People press or tap this part with a finger or palm, with up to 150 N, to work a gift stapler; it is also the piece they notice first. It covers a steel washer, 20.5 mm in diameter and 1 mm thick, and the head of the plunger's stem, which stands 4.1 mm above the washer, is 8.5 mm across and is rounded on top to R21.6. Cap, washer and stem must become one unit that can't come apart. From the washer's lower face, a spring of 9.4 mm diameter runs down to the arm's tower, which is 12.5 mm away at rest and 5.2 mm at the end of the stroke. Dry indoor use, handled daily, 200,000 a year.

Bright looks and daily handling suit polished stainless. I use 0.4 mm 304 sheet, drawn in one shallow stroke. It needs no plating, which could crack when the rim is curled.

The diameter is 21.5 mm. At 150 N that spreads the load to 150 / 363 = 0.4 MPa on the hand. The bare 8.5 mm stem head would give 2.6 MPa.

The dome's outer radius is 22 mm, so its inside matches the R21.6 head and the sheet is backed at its centre. A 4 mm shoulder radius eases the draw and the touch.

The skirt fits the washer's lower edge with 0.2 mm of play and is curled in beneath it at assembly, which shuts in the stem's head as well. At the washer's upper edge the shoulder has already closed in and leaves only 0.01 mm, so the washer must go in with the rounded edge from its blanking towards the dome. The curl reaches 1.8 mm below the washer, so 3.4 mm is left above the tower at full stroke. It also stays 2.4 mm clear of the spring.

The model, in OpenSCAD:

```openscad
// Cap. The skirt is curled in under the washer after fitting.
//
// Z is measured from the arm's underside; the washer's lower face is at CAP_Z.

$fn = 96;

CAP_D = 21.5;
CAP_Z = 37.5;
CAP_TOP = 43;
CAP_CROWN = 22;
CAP_SHOULDER = 4;
CAP_CURL = 1.8;
CAP_T = 0.4;

ARC_STEP = 2; // degrees

curled = true;

skirt = curled ? 0 : PI * (CAP_CURL - CAP_T / 2) * (CAP_D - 2 * CAP_CURL) / (CAP_D - CAP_T);
curl_x = CAP_D / 2 - CAP_CURL;

// Points along an arc, without its first one
function arc(centre, r, from, to) =
    let (n = ceil(abs(to - from) / ARC_STEP))
    [for (i = [1:n])
        let (a = from + (to - from) * i / n)
        centre + r * [cos(a), sin(a)]];

function reversed(points) = [for (i = [len(points) - 1:-1:0]) points[i]];

// The line of the dome, from the crown down to the end of the skirt
function cap_line(inset) =
    let (
        r = CAP_D / 2 - inset,
        crown = CAP_CROWN - inset,
        shoulder = CAP_SHOULDER - inset,
        // the shoulder's centre, from the crown's centre
        x = r - shoulder,
        z = sqrt(pow(crown - shoulder, 2) - pow(x, 2)),
        a = atan2(z, x),
        crown_z = CAP_TOP - CAP_CROWN
    )
    concat(
        [[0, CAP_TOP - inset]],
        arc([0, crown_z], crown, 90, a),
        arc([x, crown_z + z], shoulder, a, 0),
        [[r, CAP_Z - skirt]],
        curled ? arc([curl_x, CAP_Z], CAP_CURL - inset, 0, -180) : []
    );

module cap() {
    rotate_extrude()
        polygon(concat(cap_line(0), reversed(cap_line(CAP_T))));
}

cap();
```
